This cover closes the top, slope and front of a levelling tool, between two side plates 162 mm apart. It keeps mortar off a motor and its cables.

Datum: middle of the tool's width, at the slide plate's back face and the gear lid's top; X forward, Z up.
- The side plates' outline runs up at X = 202 from the lid to Z = 84, slopes to (109, 210), and goes back level to X = 19. The cover should finish flush with it.
- Three cross bars lie 1.5 mm under the slope. They have M4 threads at Y = ±50, at 18, 58 and 128 mm down from the upper corner.
- A fixed box, 90 mm wide with its front at X = 49, passes through the top as the tool moves 120 mm up and down. Screw heads stand 2.2 mm proud of its front and its right side, and pass through too.
- A mast, 20 × 40 mm, stands at X = 85 and stays in place; the receiver on its top comes off first.

The cover must come off upward for repairs. Quantity: 200 a year.

The bars leave 1.5 mm under the outline, so a 1.5 mm sheet finishes flush. I choose 5052, laser-cut, bent twice, tumbled and powder-coated. The two bends make front, slope and top one piece, with no seam for mortar to enter.

It is 161.4 mm wide, which leaves 0.3 mm to each side plate. The front edge stops 1 mm above the gear lid, so that it never carries the cover's fit.

Six M4 screws hold it, all on the slope, where they reach the bars squarely and a driver has free access. Top and front need none.

The fixed box must pass as the tool moves, so the top is cut out 100 mm wide and as far forward as X = 54. That is 5 mm clear on each side and in front, and 2.8 mm at the box's screw heads. The mast moves with the tool, and a hole of 21 × 41 mm fits it closely. With the screws out, the cover slides up over the mast.

CAD program (CadQuery, mm):

```python
"""Tool cover."""

import math
import cadquery as cq

CLEAR = {3: 3.4, 4: 4.5, 5: 5.5, 6: 6.6, 8: 9}
THIN = 1.5
HEAD_X = (127, 352)
HEAD_HALF = 45
CASE_Z = 70
CASE_H = 24
CASE_LID_T = 6
LID_TOP = CASE_Z + CASE_H + CASE_LID_T
CHEEK_Y = 81
CHEEK_X = (322, 412, 505)
CHEEK_TOP = 310
CHEEK_KNEE = 184
SLOPE = math.atan2(CHEEK_TOP - CHEEK_KNEE, CHEEK_X[2] - CHEEK_X[1])
CROSS_BAR_HOLES = (-50, 0, 50)
SLOPE_BAR_AT = (18, 58, 128)
MAST_X = 388
MAST = (20, 40, 2)


def opening(x, width, radius):
    """A cutter through the top sheet, between two values of x, with rounded corners."""
    return (
        cq.Workplane("XY", origin=(sum(x) / 2, 0, CHEEK_TOP - THIN))
        .rect(x[1] - x[0], width)
        .extrude(THIN)
        .edges("|Z")
        .fillet(radius)
    )


def about(middle, size):
    return middle - size / 2, middle + size / 2


def folded(corners, t, r, half_width):
    """A bent sheet: its outer face runs through the corners, and the metal lies to their left."""
    points = [cq.Vector(*p) for p in corners]
    ways = [(b - a).normalized() for a, b in zip(points, points[1:])]
    lefts = [cq.Vector(-w.y, w.x) for w in ways]
    other = [
        p + (a + b) * (t / (1 + a.dot(b)))
        for p, a, b in zip(points, [lefts[0], *lefts], [*lefts, lefts[-1]])
    ]
    outline = [(p.x, p.y) for p in points + other[::-1]]
    sheet = cq.Workplane("XZ").polyline(outline).close().extrude(half_width, both=True)
    for outside, inside in zip(points[1:-1], other[1:-1]):
        for p, radius in ((outside, r + t), (inside, r)):
            bend = cq.selectors.NearestToPointSelector((p.x, 0, p.y))
            sheet = sheet.edges("|Y").edges(bend).fillet(radius)
    return sheet


def make_tool_cover():
    """Top, slope and front between the side plates; it is cut out round the fixed box and the mast.
    The brief's datum lies at X = 303, Y = 0, Z = 100 here."""
    rear, brow, front = CHEEK_X
    corners = [(front, LID_TOP + 1), (front, CHEEK_KNEE), (brow, CHEEK_TOP), (rear, CHEEK_TOP)]
    slope = cq.Plane(
        origin=(brow, 0, CHEEK_TOP),
        xDir=(math.cos(SLOPE), 0, -math.sin(SLOPE)),
        normal=(math.sin(SLOPE), 0, math.cos(SLOPE)),
    )
    screws = (
        cq.Workplane(slope)
        .pushPoints([(along, y) for along in SLOPE_BAR_AT for y in CROSS_BAR_HOLES[::2]])
        .circle(CLEAR[4] / 2)
        .extrude(-THIN)
    )
    return (
        folded(corners, THIN, THIN, CHEEK_Y - 0.3)
        .cut(opening((rear - 10, HEAD_X[1] + 5), 2 * HEAD_HALF + 10, 3))
        .cut(opening(about(MAST_X, MAST[0] + 1), MAST[1] + 1, 0.5))
        .cut(screws)
    )


result = make_tool_cover()
```
